- Job: hold the front and rear cover of a robot's mast on its spine, at their common seam.
- Datum: the spine's axis at this height; x forward, y to the sides.
- Spine: 60 mm square steel tube with two M5 threads in its rear face, at y ±16. It already stands when this piece goes on, from behind.
- Covers: on each side a 3.5 mm tapping screw, 13 mm long, comes in from outside at x 79. It first passes 4.5 mm of cover and metal strip, whose inner face is at y 147.5 there. The faces narrow upward by 2.6 degrees and rearward by 2.
- Load: 100 N at either end, in any direction, when someone leans on the mast.
- Dry, up to 50 °C.
- 60 a year.

Since the spine already stands, the rib has to be a fork that slides on from behind. A 22 mm web takes the two screws, M5 x 30, which reach 8 mm into the spine, and the slot is 60.6 mm wide, so the tube's flanks keep the rib from turning. From there two arms run forward and outward to the seam, 295 mm across the ends.

I print it lying flat in PETG, 16 mm high. The layers then run along the arms, and bending pulls along them instead of peeling them apart.

The ends are cut to the covers' inner faces with both slopes, so the screws draw the covers onto a full seat. Pilot holes of 2.8 mm take 8.5 mm of each screw.

The weakest part is the web, 22 mm thick. Beside the tube, with 100 N downward at the tip, 117 mm further out, it sees 11,700 / (22 x 16² / 6) = 12.5 MPa of bending. The tip also stands about 120 mm further forward, which adds some 9.4 MPa of shear by twisting. Together that is equivalent to about 21 MPa. A push rearward and outward is as bad: at the screw hole, where 10.5 mm of the height are left, its lever is 178 mm, and it bends the web with 17,800 / (10.5 x 22² / 6) = 21 MPa.

PETG's strength is some 50 MPa at room temperature and only about 35 at 50 °C, which is still 1.7 times what either load gives. A web of 12 mm with M5 x 20 screws wouldn't carry them: it would see about 46 and 69 MPa. The rib is still to be tested.

CAD program (CadQuery, mm):

```python
"""Lower rib, drawn in the robot's coordinates: the spine's axis stands at x = 418, y = 0, and the rib's middle lies at z = 700."""

import math
import cadquery as cq


def tan(angle):
    return math.tan(math.radians(angle))


SIDES = (1, -1)
WALL = 3
NOSE_Z = 582
NOSE_BACK_X = 524
MAST_X, MAST_Y, MAST_TAPER, MAST_DRAFT = 418, 158, 2.6, 2
SPLIT_X = NOSE_BACK_X - WALL
SPLIT_LEAN = 3
SHELL_SCREW_BACK = 17.5
RIB_Z = (700, 1069)
SPINE = 60


def split_x(z):
    return SPLIT_X - (z - NOSE_Z) * tan(SPLIT_LEAN)


def mast_y(x, z):
    """Half width of the rear cover; it narrows away from the line where it meets the front one."""
    return MAST_Y - (z - NOSE_Z) * tan(MAST_TAPER) + (x - split_x(z)) * tan(MAST_DRAFT)


def on_mast(side, x, z, depth=0):
    """Plane on the rear cover's side, z outward and y up; depth moves it inward along y."""
    along = cq.Vector(1, side * tan(MAST_DRAFT), 0)
    up = cq.Vector(0, side * (mast_y(x, z + 1) - mast_y(x, z)), 1)
    return cq.Plane((x, side * (mast_y(x, z) - depth), z), along * -side, up.cross(along) * side)


def shell_screw_x(z):
    return split_x(z) - SHELL_SCREW_BACK


LAP_T = 1.5
SPINE_FRONT, SPINE_BACK = MAST_X + SPINE / 2, MAST_X - SPINE / 2
RIB_T = 22  # the web behind the spine, for M5 x 30 screws; 12 mm would be too weak in the heat
RIB_SCREW_Y = (-16, 16)
z = RIB_Z[0]

x = shell_screw_x(z)
half = [(SPINE_BACK - RIB_T, SPINE / 2 + 14), (x - 12, MAST_Y - 50), (x - 12, MAST_Y), (x + 10, MAST_Y),
        (x + 10, MAST_Y - 64), (SPINE_FRONT - 10, SPINE / 2 + 0.3), (SPINE_BACK, SPINE / 2 + 0.3)]
part = (
    cq.Workplane("XY", origin=(0, 0, z - 8))
    .polyline([*half, *[(u, -v) for u, v in reversed(half)]])
    .close()
    .extrude(16)
    # all corners but those at the spine and at the arms' ends
    .edges("|Z")
    .filter(lambda e: SPINE / 2 + 5 < abs(e.Center().y) < MAST_Y - 5)
    .fillet(8)
)

# screws into the spine
part = part.cut(
    cq.Workplane("YZ", origin=(SPINE_BACK - RIB_T, 0, 0))
    .pushPoints([(y, z) for y in RIB_SCREW_Y])
    .circle(5.5 / 2)
    .extrude(RIB_T)
)

for side in SIDES:
    # the arm ends at the inside of the cover's lap
    part = part.cut(cq.Workplane(on_mast(side, x, z, WALL + LAP_T)).rect(60, 60).extrude(20))
    # shell screw
    part = part.cut(cq.Workplane(on_mast(side, x, z)).circle(2.8 / 2).extrude(-WALL - 13))

result = part
```
